Design the body of a drain and sampling valve for a transformer tank. Measure z outward from its sealing shoulder. Behind the shoulder is a tank boss with an M22 x 1.5 thread, 12 mm deep, and a seal of 34 x 22 mm squeezed to 1.6 mm. Behind the boss a 24 mm port leads through the 6 mm tank wall, and the body's foot may reach into it. The plug moves along z inside. When shut, its 90° cone is 10 mm across at z 2, its neck is 11 mm, a 5 mm cross hole lies at z 7.5, and its M16 x 1.5 thread runs from z 19 to 33. It backs off by up to four turns; oil then enters the cross hole and leaves through the plug's middle. A weather cap screws over the outside on M24 x 1.5, between z 19 and 34. Expect mineral oil at 0.35 bar, rain, and 5 N m on the plug. Yearly need: 600.

Everything here is round about one axis, so the body is turned from C360 brass, which cuts cleanly and resists rain. Seat, chamber and plug thread are cut in one chucking, because the cone seals only if it runs true with its thread.

An 8 mm way leads in from the tank and opens by a 90° cone to 10 mm at z 2, where the plug seats. Past it a 19 mm chamber runs to z 16. Around the 11 mm neck this leaves 188 mm², far more than the 50 mm² of the way. At four turns the cross hole has moved 6 mm and spans z 11 to 16, still inside the chamber.

The M16 thread fills the rest, to z 34. Outside, a 34 mm collar carries flats 30 mm across, from z 2 to 19, to hold the body while the plug is turned.

CAD program (build123d, mm):

```python
"""Drain body."""

from collections import namedtuple
from math import copysign
from build123d import *

EDGE = 0.5
Thread = namedtuple("Thread", "male d pitch root tip relief", defaults=[False])
MALE, FEMALE = True, False
UNDERCUT, INNER_UNDERCUT, UNDERCUT_W = {0.7: 0.55, 1: 0.8, 1.5: 1.15, 1.75: 1.3, 2: 1.5, 2.5: 1.8}, 0.25, {1: 2, 1.5: 4, 2: 4}
DRAIN_D, DRAIN_FLATS, DRAIN_WAY, DRAIN_CHAMBER, DRAIN_SEAT_D, DRAIN_SEAT_Z = 34, 30, 8, 19, 10, 2
DRAIN_FOOT_THREAD = Thread(MALE, 22, 1.5, 0, -15, True)
DRAIN_NOSE_THREAD = Thread(MALE, 24, 1.5, 19, 34, True)
DRAIN_BORE_THREAD = Thread(FEMALE, 16, 1.5, 16, DRAIN_NOSE_THREAD.tip)


def outline(points, plane=Plane.XZ):
    """A closed outline through (u, v) points; a third number rounds that corner."""
    with BuildSketch(plane) as sketch:
        with BuildLine():
            Polyline(*[p[:2] for p in points], close=True)
        make_face()
        for u, v, radius in [p for p in points if len(p) == 3]:
            fillet(sketch.vertices().sort_by_distance((u, v, 0))[0], radius)
    return sketch.sketch


def flats(across, z, sides=6):
    """What is cut from a round to leave spanner flats."""
    with BuildSketch(Plane.XY.offset(z)) as sketch:
        Circle(across)
        RegularPolygon(across / 2, sides, major_radius=False, mode=Mode.SUBTRACT)
    return sketch.sketch


def full_turns_from(thread):
    return thread.root + copysign(UNDERCUT_W[thread.pitch], thread.tip - thread.root) if thread.relief else thread.root


def threaded(thread):
    """Outline points of a thread from its root to its tip: relief groove or run-out, crest, lead-in."""
    male, d, pitch, root, tip, relief = thread
    r, way = d / 2, copysign(1, tip - root)
    lead, groove = (-UNDERCUT[pitch], -UNDERCUT[pitch]) if male else (EDGE, INNER_UNDERCUT)
    edge = full_turns_from(thread)
    start = [(r + groove, root), (r + groove, edge), (r, edge)] if relief else [(r, root)]
    return [*start, (r, tip - way * abs(lead)), (r + lead, tip)]


r, way, mouth, room, seat, collar = DRAIN_D / 2, DRAIN_WAY / 2, DRAIN_SEAT_D / 2, DRAIN_CHAMBER / 2, DRAIN_SEAT_Z, DRAIN_NOSE_THREAD.root
outside = [*threaded(DRAIN_FOOT_THREAD)[::-1], (r, 0), (r, collar - 1), (r - 2.5, collar), *threaded(DRAIN_NOSE_THREAD)]
inside = [*threaded(DRAIN_BORE_THREAD)[::-1], (room, DRAIN_BORE_THREAD.root), (room, seat), (mouth, seat), (way, seat + way - mouth),
          (way, DRAIN_FOOT_THREAD.tip)]
with BuildPart() as part:
    revolve(outline(outside + inside), Axis.Z)
    extrude(flats(DRAIN_FLATS, seat), collar - seat, mode=Mode.SUBTRACT)

result = part.part
```
